This level plate runs round one end of a transport robot's welded frame and carries the lower skin there; 240 are needed a year, for dry indoor use. From the vehicle's centre, with x toward this end and z = 0 on the plate's top, the end bulkhead's outer face is at x 579.8 and the side plates' outer faces are at y ±455.4; corner covers rest on the plate and take M5 screws at (672, ±290) and (500, ±504), and spacers with M5 studs stand at (394, ±504), (672, ±170) and (648, ±85). Castors go up past it, with mounting plates reaching x 642 between y 255 and 415 on each side, the skin's inner face is at x 699 and y ±531 with a corner radius of 122, and a charger pushes on the end panel with 100 N, 25 mm below the plate's top.

The loads are small, so the threads set the thickness. Plate of 4.76 mm S235 gives an M5 screw six turns, and no nuts are needed where nobody can reach them. The charger's 100 N at 25 mm, over two rows of studs 24 mm apart, pulls and pushes with only about 104 N.

I laser-cut one C-shaped piece that is welded to the bulkhead and both side plates. Its arms run along the side plates, 61.6 mm wide, to carry the side screws. Two bays reach to x 648 and from y 237 to 421, so that each castor passes with about 6 mm to spare at its front and outer edges. That leaves a band 37.5 mm wide ahead of the castors, which still holds the screw at x 672. The outer edge stays about 14 mm inside the skin and follows its corner with a radius of 108. The ten holes are tapped after welding, when heat can no longer distort them.

CAD program (CadQuery, mm):

```python
"""Shelf."""

import cadquery as cq

T35 = 3.42
T5 = 4.76
SIDES = (1, -1)  # left, right
LENGTH = 1415
WIDTH = 1078
CORNER_R = 130
END_SCREWS = (-170, 170)
SHELF_X, SHELF_Y, SHELF_START, SHELF_INSET = 672, 504, 386, 22
LOWER_SCREWS, LOWER_POST = [(SHELF_X, 290), (500, SHELF_Y)], (394, SHELF_Y)
PANEL_POSTS = [(SHELF_X, y) for y in END_SCREWS] + [(648, y / 2) for y in END_SCREWS]  # two rows, against the charger's push
RAIL_Y = 235
END_X = 575
WALL_Y = 452
CASTOR_X, CASTOR_Y = {1: 585, -1: -510}, 335  # front and rear pair; the bays are cut for the front one
PAD_L = 120
PAD_W = 164


def window(x0, x1, y0, y1, r=15):
    return (
        cq.Workplane("XY")
        .center((x0 + x1) / 2, (y0 + y1) / 2)
        .rect(abs(x1 - x0), abs(y1 - y0))
        .extrude(-T5)
        .edges("|Z")
        .fillet(r)
    )


shelf = (
    cq.Workplane("XY", origin=(SHELF_START, 0, -T5))
    .box(LENGTH / 2 - SHELF_INSET - SHELF_START, WIDTH - 2 * SHELF_INSET, T5, centered=(False, True, False))
    .edges("|Z and >X")
    .fillet(CORNER_R - SHELF_INSET)
    .cut(window(0, END_X + T5, -WALL_Y - T35, WALL_Y + T35, 10))
)
for side in SIDES:
    shelf = shelf.cut(
        window(0, CASTOR_X[1] + PAD_L / 2 + 3, side * (RAIL_Y + T5 / 2), side * (CASTOR_Y + PAD_W / 2 + 4), 10)
    )

screws = [(x, side * y) for x, y in (*LOWER_SCREWS, LOWER_POST) for side in SIDES] + PANEL_POSTS
shelf = shelf.cut(cq.Workplane("XY").pushPoints(screws).circle(5 / 2).extrude(-T5))

result = shelf
```
